The bent neck of a welding torch is changed as a unit. Your part is the plug at its rear end, which brings over current, gas and wire. Distances are from the contact face on the torch's core.

The core's face is 28 mm in diameter, with a 16 mm bore 19 mm deep, 0.5 mm chamfers on both edges, and a 3 mm pin that stands out 4 mm, 11 mm off the axis. In front, a clamping ring presses on your part from 6 mm on; it is 28 mm outside and 18.1 mm inside. The neck is a copper tube, 12 mm outside and 7 mm inside, that starts at 6 mm. It is fixed without heat, because its insulation is already on.

It carries 350 A, and shielding gas at 0.3 bar around a 4 mm wire liner that is pushed in from behind. 200 a year with new robots.

Copper, because all 350 A crosses this piece. A flange 28 mm across and 6 mm thick presses on the core's face: between the 0.5 mm chamfers, and less the pin's hole, about 340 mm² of contact, or 1.0 A/mm².

Behind the flange a spigot 18 mm long centres the neck in the core's bore and ends 1 mm short of its floor, so that only the flange bears. An O-ring of 2.5 mm cord in a 2 mm deep groove keeps the gas in. The reamed pin hole sets the neck's angle, which brings the wire back to its place.

In front, a socket 12 mm deep takes the neck and is swaged onto it cold. Its 18 mm outside passes through the clamping ring.

The 7 mm bore matches the neck's. It opens to 11 mm at the rear in a 30° cone, so the liner finds its way. All this is turned from bar; the pin's hole is reamed in a jig.

The part in build123d (millimetres):

```python
"""Neck plug. z runs forward along the torch; the core's contact face is at z = 146."""

import math
from collections import namedtuple
from build123d import *

Bolts = namedtuple("Bolts", "axis way at points size length grip kind", defaults=["ISO4762"])
Holes = namedtuple("Holes", "kind axis way mouth points d depth through cored jig", defaults=[False, 0, False])
Round = namedtuple("Round", "outer inner", defaults=[None])
FINE_PITCH = {14: 1, 22: 1.5, 25: 1.5, 36: 1.5}
PITCH = {3: 0.5, 4: 0.7, 5: 0.8, 6: 1, 8: 1.25, 10: 1.5, 12: 1.75, 16: 2, 20: 2.5, **FINE_PITCH}
TAP_DRILL = {3: 2.5, 4: 3.3, 5: 4.2, 6: 5, 8: 6.8, 10: 8.5, 12: 10.2, 16: 14, 20: 17.5, 22: 20.5, 36: 34.5}
LEAD_IN = 0.5
PLAY = 0.04
GROOVE_DEPTH = 2
GROOVE_WIDTH = 3.4


def polar(radius, angle, centre=(0, 0)):
    return centre[0] + radius * math.cos(math.radians(angle)), centre[1] + radius * math.sin(math.radians(angle))


def steps(start, *lengths):
    """The (diameter, z) corners of a turned face. Each length is (diameter, end), or (first diameter, last diameter, end)."""
    points = []
    for *diameters, end in lengths:
        points += [p for p in ((diameters[0], start), (diameters[-1], end)) if p not in points[-1:]]
        start = end
    return points


def dowels(axis, way, at, points, size, length, proud=0):
    return Bolts(axis, way, at, points, size, length, proud or length / 2, "ISO2338")


O = (0, 0)
FLOOR = Location()
CONTACT_D = 28
CONTACT_FACE = 146
PLUG_D = 16
PLUG_FROM = 128
NECK_D = 12
NECK_WALL = 2.5
NECK_START = 152
NECK_BORE = NECK_D - 2 * NECK_WALL
JACKET_D = 18
SLEEVE_FROM = 164
PLUG_GROOVE = 138
NECK_PLUG = Round(steps(PLUG_FROM, (PLUG_D - PLAY, CONTACT_FACE), (CONTACT_D, NECK_START), (JACKET_D, SLEEVE_FROM)),
                  steps(PLUG_FROM, (11, NECK_BORE, PLUG_FROM + 7.5), (NECK_BORE, NECK_START), (NECK_D, SLEEVE_FROM)))  # a cone of 30 degrees leads the wire liner in
NECK_PIN = dowels("Z", 1, CONTACT_FACE, [(11, 0)], 3, 8)
PLUG_PIN_HOLE = Holes("ream", "Z", -1, CONTACT_FACE, NECK_PIN.points, NECK_PIN.size, NECK_START - CONTACT_FACE, True)
CUT = Mode.SUBTRACT


def spot(axis, point, level):
    u, v = point
    return Vector({"X": (level, u, v), "Y": (u, level, v), "Z": (u, v, level)}[axis])


def along(axis, way=1, point=O, level=0, turn=0):
    """The place of a piece whose z runs along an axis, and whose x is turned that far from the first direction across it."""
    return Plane(spot(axis, point, level), spot(axis, polar(1, turn), 0), spot(axis, O, way)).location


def half_section(profile, lead=LEAD_IN):
    """The (radius, z) corners of a turned piece, up its outside and back down its bore, with a chamfer on each square outer edge."""
    inner = profile.inner or [(0, profile.outer[0][1]), (0, profile.outer[-1][1])]
    plain = [Vector(d / 2, z) for d, z in profile.outer + inner[::-1]]
    points = []
    for before, p, after in zip(plain[-1:] + plain, plain, plain[1:] + plain[:1]):
        back, on = before - p, after - p
        size = min(lead, back.length / 4, on.length / 4)
        if p.X and size > 0.15 and on.normalized().cross(back.normalized()).Z > 0.999:
            points += [p + back.normalized() * size, p + on.normalized() * size]
        else:
            points.append(p)
    return [(p.X, p.Y) for p in points]


def revolved(points, place=FLOOR):
    """The solid of a (radius, z) outline about the z of a place."""
    return Solid.revolve(Face(Wire.make_polygon([(r, 0, z) for r, z in points])), 360, Axis.Z).moved(place)


def turn(profile, place=FLOOR, mode=Mode.ADD, lead=LEAD_IN):
    outline = Face(Wire.make_polygon([(r, 0, z) for r, z in half_section(profile, lead)]))
    revolve(outline.moved(place), Axis.Z.located(place), mode=mode)


def hole_outline(h):
    """The (radius, z) outline of a hole whose mouth is at z = 0. A blind thread or reamed hole is drilled on below its end; in a jig, the reamer goes down to the twist drill's point."""
    r, floor = h.d / 2, -h.depth
    if h.kind == "countersink":
        return [(0, 0), (r, 0), (0, floor)]
    wall = [(r + LEAD_IN, 0), (r, -LEAD_IN), (r, floor)] if h.kind == "bore" else [(r, 0), (r, floor)]
    if h.jig:
        return [(0, 0), (r, 0), (r, floor - 1), (r - 0.1, floor - 1), (0, floor - 1 - (r - 0.1) * math.tan(math.radians(31)))]
    if h.kind in ("tap", "ream") and not h.through:
        pilot, more = (TAP_DRILL[h.d] / 2, 2 * PITCH[h.d]) if h.kind == "tap" else (r - 0.1, 1)
        return [(0, 0), *wall, (pilot, floor), (pilot, floor - more), (0, floor - more - pilot * math.tan(math.radians(20)))]
    return [(0, 0), *wall, (0, floor)]


def drill(*sets, place=FLOOR):
    for h in sets:
        add([revolved(hole_outline(h), place * along(h.axis, h.way, p, h.mouth, 25)) for p in h.points], mode=CUT)


def groove(diameter, start, place=FLOOR):
    """An O-ring's groove in a spigot."""
    end = start + GROOVE_WIDTH
    turn(Round(steps(start, (diameter + 1, end)), steps(start, (diameter - 2 * GROOVE_DEPTH, end))), place, CUT, 0)


with BuildPart() as p:
    turn(NECK_PLUG)
    groove(PLUG_D, PLUG_GROOVE)
    drill(PLUG_PIN_HOLE)

result = p.part
```
